In a pneumatic plate clamp, a compact cylinder stands upright on the clamp's welded body and pulls up a lever inside it. This part carries the cylinder.

- Datum: the cylinder's axis.
- Cylinder: 95.5 mm square, with four through holes for M8 x 90 screws on a 72 mm square; the body is 79 mm high.
- Below: two upright side plates, each 10 mm thick and 30 mm apart, running fore and aft under the whole cylinder.
- Behind: the body's back plate, with its face 86.5 mm from the datum.
- A fork 28 mm square, already fitted to the rod, must pass down when the cylinder is mounted.
- Load: 2.8 kN down when clamping, 3.0 kN up when opening.
- Width limit: 150 mm.
- The side plates and the back plate are S355 and weldable.
- 120 a year.

The cylinder needs a flat floor that also ties the two side plates to the back plate. One plate, 140 long, 100 wide and 12 thick, does both. It is welded along the side plates and against the back plate, and reaches 53.5 ahead of the axis, past the cylinder's front.

The window is 44 in diameter. The fork measures 39.6 across its corners, so cylinder, rod and fork go in as one unit.

Clamping presses the cylinder onto the plate. Opening lifts it, with 3.0 / 4 = 0.75 kN on each screw. The M8 threads go right through the 12 mm, and the 90 screws engage 11 of it. The screw rows lie 11 outside the side plates, so bending stays below 10 MPa.

S355 matches the body. The plate is laser-cut, and tapped only after welding, so that heat doesn't spoil the threads.

The part in CadQuery (millimetres):

```python
"""Cylinder seat."""

import cadquery as cq

GRIND = 0.5  # taken off the back plate's rear face
BEDDING_T = 4
BEAM_X = -1840
BEAM = 150
BEAM_FRONT = BEAM_X - BEAM / 2
TRACK_T = 40
TRACK_FACE = BEAM_FRONT - BEDDING_T - TRACK_T  # the clamp's back plate lies on this face
PIVOT_X = -2195
BACK_PLATE = 20
BACK_T = BACK_PLATE - GRIND
BACK_X = TRACK_FACE - BACK_T
TAIL_X = 130
SEAT_PLATE_L, SEAT_PLATE_W, SEAT_PLATE_T, SEAT_WINDOW = 140, 100, 12, 44
CYLINDER_SCREWS = 72
CYLINDER_X = PIVOT_X + TAIL_X

result = (
    cq.Workplane("XY", origin=(BACK_X - CYLINDER_X - SEAT_PLATE_L, 0, 0))
    .box(SEAT_PLATE_L, SEAT_PLATE_W, SEAT_PLATE_T, centered=(False, True, False))
    .edges("|Z and <X")
    .fillet(10)
    .faces(">Z")
    .workplane(origin=(0, 0, 0))
    .hole(SEAT_WINDOW)
    .faces(">Z")
    .workplane(origin=(0, 0, 0))
    .rarray(CYLINDER_SCREWS, CYLINDER_SCREWS, 2, 2)
    .hole(8)
)
```
